Each plastic tray in a rotating drinks store needs a metal piece that fixes it to the upright shaft, carries it and turns it.

Measure from the tray's flat underside, on the shaft's axis. The tray is 3 mm thick and has four 4.5 mm holes on a 52 mm circle, screwed from above. The shaft is 24 mm in diameter. Its M4 cross hole lies 13.5 mm below the tray, and takes a countersunk screw 35 mm long that should engage both sides of your piece. Seen from above, the first of the tray's holes lies 22.5° anticlockwise from that screw's head, and the others follow at 90°.

Room: a fork comes in under the tray to 63 mm from the axis, and under the lowest tray the rim of a drip tray lies 31 mm down.

The tray and eight items weigh 70 N. If something jams, the drive can put 9 N m through this joint. It may get wet with drinks. Three per robot, 1,200 a year.

A round hub with a rim does the job, so I turn it from 6061-T6 bar, which is light and does not rust when wet.

The rim is 66 mm across and 5 mm thick. That surrounds the 52 mm screw circle, stays far inside the fork's reach, and gives the four M4 threads 5 mm of depth.

The hub is 36 mm across and 22 mm high overall, 9 mm clear of what lies below. Its diameter suits the 35 mm screw: the head sits flush in a countersink, and the tip ends 1 mm inside the opposite side. The screw thus passes both walls. At 9 N m each of its two shear planes carries 9 / 0.024 = 375 N, about 48 MPa on an M4 core.

The bore is 24.1 mm, so it slides along the shaft.

CAD program (build123d, mm):

```python
"""Tray flange."""

import math
from functools import cache
from build123d import *

POCKETS = 8
TRAY_T = 3
TRAY_FLANGE, TRAY_HUB, TRAY_CIRCLE = (66, 5), (36, 22), 52
SHAFT_D = 24
CLEAR = {3: 3.4, 3.5: 4, 4: 4.5, 5: 5.5, 6: 6.6}  # clearance holes; a hole of a thread's own size is tapped


def sin(angle):
    return math.sin(math.radians(angle))


def cos(angle):
    return math.cos(math.radians(angle))


def rounded(corners):
    """A face through corners (x, y) or (x, y, radius)."""
    face = Face(Wire.make_polygon([c[:2] for c in corners]))
    for x, y, radius in (c for c in corners if len(c) > 2):
        face = face.fillet_2d(radius, [face.vertices().sort_by_distance((x, y, 0))[0]])
    return face if face.normal_at().Z > 0 else -face


def holes(d, points, place=Location(), reach=12):
    """Holes along z of a place, through all that lies within reach of its plane."""
    with Locations(*[place * Pos(*p) for p in points]):
        Cylinder(d / 2, 2 * reach, mode=Mode.SUBTRACT)


def turned(profile):
    """Revolves corners (radius, z) about z."""
    revolve(Plane.XZ * rounded(profile), Axis.Z)


CROSS = Rot(0, 90, 0)  # turns z to +x, for cross screws
TRAY_TURN = 180 / POCKETS  # half the angle between two pockets: from the cross screw's head to the first tray screw
TRAY_SCREW = -TRAY_T - (TRAY_FLANGE[1] + TRAY_HUB[1]) / 2
TRAY_HOLES = [(TRAY_CIRCLE / 2 * cos(TRAY_TURN + a), TRAY_CIRCLE / 2 * sin(TRAY_TURN + a)) for a in (0, 90, 180, 270)]
TRAY_SEAT = Pos(TRAY_HUB[0] / 2, 0, TRAY_SCREW) * CROSS


@cache
def make_tray_flange():
    """Carries a tray and turns it. The origin is on the shaft's axis in the tray's upper face, TRAY_T above its underside."""
    bore, hub, rim_r, top = SHAFT_D / 2 + 0.05, TRAY_HUB[0] / 2, TRAY_FLANGE[0] / 2, -TRAY_T
    step, low = top - TRAY_FLANGE[1], top - TRAY_HUB[1]
    with BuildPart() as flange:
        turned([(bore, low + 0.5), (bore + 0.5, low), (hub, low), (hub, step), (rim_r, step), (rim_r, top), (bore, top)])
        holes(4, TRAY_HOLES)
        with Locations(TRAY_SEAT):
            CounterSinkHole(CLEAR[4] / 2, 1.12 * 4, TRAY_HUB[0] + 1, 90)
    return flange.part


result = make_tray_flange()
```
